This shelf ties a tray robot's running gear to its body and carries its power electronics. Datum: floor between the drive wheels, x left, y back; mirrored in x unless marked L. Underside z 178.5; skirt inside x 227, y -266 to 249.

Pillars: M8, (80,±88). Below: springs M5 (122.7,-5) and buffers M6 (122.7,40), 200 N up per side; base cover, 3.9 screws, (0,-167), (185,-88), (180,115), (100,205). Tyres, 40 wide at x 180, rise to z 181.

Above, M4: drivers 56×90 about (84,-155); rail (97,10); resistor (99,69), (177,69) L. Board: M3, 110×66 about (0,150).

M12 floor sensors: (30,-208,195), (148,-104,195), (131,160,212), heading 0°, 55°, 160° from ahead, dipping 25°, 22°, 25°.

Skirt: grommets for 10 mm holes facing front (70,-236,200); M4 facing back (25,218,200).

Lead grommets, 25 mm holes: (32,-100), (85,135), (0,-130); hose grommet, 14 mm: (58,-77) L.

1,000 a year, dry indoors.

Nearly everything here is a hole at a given place or a face at a given angle. One sheet, laser-cut with its tabs bent up, gives both without brackets. I use 5052-H32 aluminium, 3 mm thick: light, easy to bend, and in no need of paint indoors.

The springs and buffers push up 43 mm outside the pillars. 200 N there makes 8.5 N·m; over the 176 mm between two pillars (264 mm³) that is about 32 MPa, far below yield.

The M4 screws get clinch nuts, because 3 mm of soft sheet would hold only four threads. Each floor sensor has its own tab, bent to its dip, with a notch in front so that it looks past the deck's edge. Slots beside each of these bends keep the sheet from tearing. Two tabs in front take the skirt's grommets, and one wide tab at the back takes both screws.

Openings of 50 × 70 mm let the tyres rise, with 5 mm free at each side.

The model, in CadQuery:

```python
"""Middle deck."""

import cadquery as cq

SEAM = 0.5
CLEAR = {3: 3.4, 4: 4.5, 5: 5.5, 6: 6.6, 8: 9}  # clearance holes
SLOT_TOP = 178
DRAIN = (58, -77)
DRAIN_HOLE = 14
DECK_T, MIDDLE_Z = 3, SLOT_TOP + SEAM


def pairs(*spots):
    """Each spot on the left, then on the right."""
    return [(side * x, *rest) for x, *rest in spots for side in (1, -1)]


def square(pitch_x, pitch_y, x=0, y=0):
    return [(x + i * pitch_x / 2, y + j * pitch_y / 2) for j in (-1, 1) for i in (1, -1)]


PILLARS = square(160, 176)
COVER_SCREWS = [(0, -167)] + pairs((185, -88), (180, 115), (100, 205))
WHEEL_W = 40
TRACK = 360
MOTOR_FACE = 136
HOUSING_FLANGE = (80, 8)
BUSH_FLANGE = (20, 1)
BLOCK_W = 40
SIDE_PLAY = 0.3
CHEEK_OUT = MOTOR_FACE + HOUSING_FLANGE[1]  # inner faces of the swing arm's cheeks
CHEEK_IN = CHEEK_OUT - BLOCK_W - 2 * (BUSH_FLANGE[1] + SIDE_PLAY)
SWING_X = (CHEEK_IN + CHEEK_OUT) / 2
SPRING_Y = -5
BUFFER_Y = 40
STEP_TABS = [(30, -197, 0, 25, 14), (139, -98, 55, 22, 14), (124, 142, 160, 25, 33)]  # on the left: root, heading from straight ahead, dip, hole's height along the tab
STEP_HOLE = 12.3
STEP_TAB_W = 24
DRIVERS = pairs((84, -155))
DRIVER_HOLES = square(56, 90)
RAIL_Y = 10
RAIL_HOLES = pairs((97, 0))
RESISTOR_AT = (138, 69)
RESISTOR_HOLES = pairs((39, 0))
STANDOFF_D = 4.2
BOARD = (120, 76)
POWER_Y = 150
BOARD_MARGIN = 5
GROMMET_HOLE = 25
PEG_HOLE = 10
MIDDLE_GROMMETS = pairs((32, -100), (85, 135)) + [(0, -130)]
MIDDLE_TABS = (70, 25, 200, -236, 218)
TAB_W, TAB_END, CLINCH_HOLE = 22, 10, 5.4  # a tab's width, and what it has beyond its hole
MIDDLE_DECK, WHEEL_ROOM = (224, 254, -8), 5  # half width, half length, middle


def step_tabs():
    """For each step sensor: its tab's root, the heading outward, the bend and the hole's height along the tab."""
    return [((side * x, y, MIDDLE_Z), side * heading, 90 - dip, high) for x, y, heading, dip, high in STEP_TABS for side in (1, -1)]


def shifted(spots, x=0, y=0):
    return [(a + x, b + y) for a, b in spots]


def placed(shape, root, heading):
    """What is drawn at the origin and faces -y, put at root and turned to its heading."""
    return shape.rotate((0, 0, 0), (0, 0, 1), heading).translate(root)


def flange(width, high, end, hole, across=(0,), angle=90, corner=3):
    """A bend of inner radius DECK_T and the tab beyond it, with holes at a height along the tab."""
    hinge = 2 * DECK_T if angle > 0 else -DECK_T
    length = high + end
    bend = (
        cq.Workplane("XZ")
        .moveTo(0, DECK_T / 2)
        .rect(width, DECK_T)
        .revolve(abs(angle), (0, hinge), (-angle, hinge))
    )
    flat = (
        cq.Workplane("XY")
        .moveTo(0, -length / 2)
        .rect(width, length)
        .extrude(DECK_T)
        .edges("|Z and <Y")
        .fillet(corner)
        .pushPoints([(x, -high) for x in across])
        .circle(hole / 2)
        .cutThruAll()
        .rotate((0, 0, hinge), (-1, 0, hinge), angle)
    )
    return bend.union(flat)


def arc_oval(plane, half_x, half_y):
    """An oval of four arcs, longer in y."""
    small = half_x - 0.62 * (half_y - half_x)
    large = ((half_y - small) ** 2 + half_x ** 2 - small ** 2) / (2 * (half_x - small))
    x, y = small * (large - half_x) / (large - small), large * (half_y - small) / (large - small)
    return (
        plane.moveTo(x, -y)
        .threePointArc((half_x, 0), (x, y))
        .threePointArc((0, half_y), (-x, y))
        .threePointArc((-half_x, 0), (-x, -y))
        .threePointArc((0, -half_y), (x, -y))
        .close()
    )


SPRINGS, BUFFERS = (pairs((SWING_X, y)) for y in (SPRING_Y, BUFFER_Y))
DRIVER_SCREWS = [spot for driver in DRIVERS for spot in shifted(DRIVER_HOLES, *driver)]
RAIL_SCREWS = shifted(RAIL_HOLES, 0, RAIL_Y)
RESISTOR_SCREWS = shifted(RESISTOR_HOLES, *RESISTOR_AT)
BOARD_SCREWS = square(BOARD[0] - 2 * BOARD_MARGIN, BOARD[1] - 2 * BOARD_MARGIN)

front_x, back_x, tab_z = MIDDLE_TABS[:3]
front, back = MIDDLE_TABS[3] + 2 * DECK_T, MIDDLE_TABS[4] - 2 * DECK_T

deck = (
    arc_oval(cq.Workplane("XY", origin=(0, 0, MIDDLE_Z)), *MIDDLE_DECK[:2])
    .extrude(DECK_T)
    .translate((0, MIDDLE_DECK[2], 0))
    .intersect(
        cq.Workplane("XY", origin=(0, (front + back) / 2, MIDDLE_Z))
        .box(3 * MIDDLE_DECK[0], back - front, 4 * DECK_T)
    )
)

# the tyres rise into these
wheel_wells = (
    cq.Workplane("XY", origin=(0, 0, MIDDLE_Z))
    .pushPoints(pairs((TRACK / 2, 0)))
    .rect(WHEEL_W + 2 * WHEEL_ROOM, 70)
    .extrude(DECK_T)
    .edges("|Z")
    .fillet(WHEEL_ROOM)
)
deck = deck.cut(wheel_wells)

# a notch to look through, with the bend's reliefs
notch = (
    cq.Workplane("XY")
    .moveTo(0, -50)
    .rect(STEP_TAB_W + 2 * DECK_T, 100)
    .extrude(DECK_T)
    .union(
        cq.Workplane("XY")
        .rarray(STEP_TAB_W + DECK_T, 1, 2, 1)
        .slot2D(3 * DECK_T, DECK_T, 90)
        .extrude(DECK_T)
    )
)
for root, heading, _, _ in step_tabs():
    deck = deck.cut(placed(notch, root, heading))

for d, spots in (
    (CLEAR[8], PILLARS),
    (CLEAR[6], BUFFERS),
    (CLEAR[5], SPRINGS),
    (CLEAR[4], COVER_SCREWS),
    (CLINCH_HOLE, DRIVER_SCREWS + RAIL_SCREWS + RESISTOR_SCREWS),
    (STANDOFF_D, shifted(BOARD_SCREWS, 0, POWER_Y)),
    (DRAIN_HOLE, [DRAIN]),
    (GROMMET_HOLE, MIDDLE_GROMMETS),
):
    deck = deck.pushPoints(spots).circle(d / 2).cutThruAll()

for root, heading, angle, high in step_tabs():
    tab = flange(STEP_TAB_W, high, STEP_TAB_W / 2, STEP_HOLE, angle=angle)
    deck = deck.union(placed(tab, root, heading))

tab_high = tab_z - MIDDLE_Z - 2 * DECK_T
peg_tab = flange(TAB_W, tab_high, TAB_END, PEG_HOLE)
for x in (front_x, -front_x):
    deck = deck.union(placed(peg_tab, (x, front, MIDDLE_Z), 0))
back_tab = flange(2 * back_x + TAB_W, tab_high, TAB_END, CLINCH_HOLE, across=(back_x, -back_x))
deck = deck.union(placed(back_tab, (0, back, MIDDLE_Z), 180))

result = deck
```
